The handle of a jack's pump plugs into a steel tube, and this part carries that tube on the lever's cross bar. The datum is the centre of the tube's open mouth. The tube is 33.7 mm outside, 26.5 mm inside and 98 mm long, and may be slotted from its rear end. The handle must go in 94 mm and stop there. The cross bar, 22.2 mm in diameter, runs square to the tube with its centre 173.6 mm behind the mouth and 40 mm above the tube's axis. A user pushes or pulls with up to 300 N, 591 mm in front of the mouth, in the plane of tube and arm. The jack's base stands 20 mm to one side of that plane. With the lever down, the floor is 29 mm below the datum, and the tube drops 5° towards its rear. Both joints are permanent. Grit and coolant are about; 3,000 are needed yearly.

The force acts in the plane of the arm, so a plate on edge is the stiffest simple shape. I laser cut it from 9.53 mm S355, which welds to both tube and bar and stays well clear of the base.

At the front the plate is a fork. Its two prongs start 64 mm from the mouth and sit in slots through the tube's wall, 26.9 mm apart so that the handle passes between them. The fork's root at 94 mm is the handle's stop, so no separate stop is needed. The prongs stand 2 mm proud on top and 0.5 mm below, which gives the weld an edge to run along. There is little room for more below: with the lever down, the plate clears the floor by only 2.8 mm.

Behind the tube the plate climbs to an 18 mm radius round the bar's hole. Its narrowest part, just past the tube, is about 32 mm deep. There the hand's 300 N acts some 700 mm away: 210 N·m on 1,626 mm³ is about 129 MPa, well under the yield of 355 MPa. The fork's root is stressed more. Only the prongs are left there, 5.4 mm deep above and 3.9 mm below, and the hand is 685 mm away: without any help from the tube, 205.5 N·m on 1,068 mm³ is about 192 MPa, still little more than half the yield.

CAD program (CadQuery, mm):

```python
"""Arm. Flat, with one face at z = 0, so the mouth's centre is at z = ARM_T / 2; x runs down the socket from its mouth, and y is up."""

from math import asin, atan2, cos, hypot, pi, radians, sin
import cadquery as cq

EDGE = 0.5  # usual chamfer
WELD_GAP = 0.4  # play of welded pieces
PIVOT_Y = 114
PIVOT_Z = 10
BAR_D = 22.225
BAR_R = 44
BAR_LEAN = 6
BOSS_R = 18
SOCKET_D = 33.7
SOCKET_WALL = 3.6
SOCKET_Y = -67
SOCKET_Z = 29
SOCKET_TILT = 5
ARM_NOSE, ARM_T, ARM_PROUD, ARM_NOSE_R = 64, 9.53, 2, 2
SOCKET_L, SOCKET_DEPTH = 98, 94  # the handle goes in between the arm's prongs
ARM_UNDER, ARM_HEEL = 0.5, 8  # the heel is the straight behind the socket
BAR_AT = (-BAR_R * sin(radians(BAR_LEAN)), BAR_R * cos(radians(BAR_LEAN)))
ARM_BOSS = (
    cq.Location((0, 0, 0), (0, 0, 1), SOCKET_TILT)
    * cq.Location((PIVOT_Y + BAR_AT[0] - SOCKET_Y, PIVOT_Z + BAR_AT[1] - SOCKET_Z, 0))
).toTuple()[0][:2]
SOCKET_BORE = SOCKET_D - 2 * SOCKET_WALL


def boss_tangent(corner, centre, side):
    """Where a line from the corner touches the boss round the cross bar."""
    dx, dy = corner[0] - centre[0], corner[1] - centre[1]
    angle = atan2(dy, dx) + side * (pi / 2 - asin(BOSS_R / hypot(dx, dy)))
    return centre[0] + BOSS_R * cos(angle), centre[1] + BOSS_R * sin(angle)


top, bottom, heel = SOCKET_D / 2 + ARM_PROUD, -SOCKET_D / 2 - ARM_UNDER, SOCKET_L + ARM_HEEL
ends = boss_tangent((heel, bottom), ARM_BOSS, 1), boss_tangent((heel, top), ARM_BOSS, -1)

arm = (
    cq.Workplane("XY")
    .moveTo(heel, top)
    .lineTo(ARM_NOSE, top)
    .lineTo(ARM_NOSE, bottom)
    .lineTo(heel, bottom)
    .lineTo(*ends[0])
    .threePointArc((ARM_BOSS[0] + BOSS_R, ARM_BOSS[1]), ends[1])
    .close()
    .extrude(ARM_T)
)
arm = arm.edges("|Z and <X").fillet(ARM_NOSE_R)
arm = (
    arm.edges("|Z")
    .edges(cq.selectors.BoxSelector((heel - 1, bottom - 1, -1), (heel + 1, top + 1, ARM_T + 1)))
    .fillet(BOSS_R)
)

# its end stops the handle
slot = (
    cq.Workplane("XY")
    .rect(2 * SOCKET_DEPTH, SOCKET_BORE + WELD_GAP)
    .extrude(ARM_T)
    .edges("|Z")
    .fillet(2 * EDGE)
)
bar_hole = cq.Workplane("XY").moveTo(*ARM_BOSS).circle((BAR_D + WELD_GAP) / 2).extrude(ARM_T)

result = arm.cut(slot).cut(bar_hole)
```
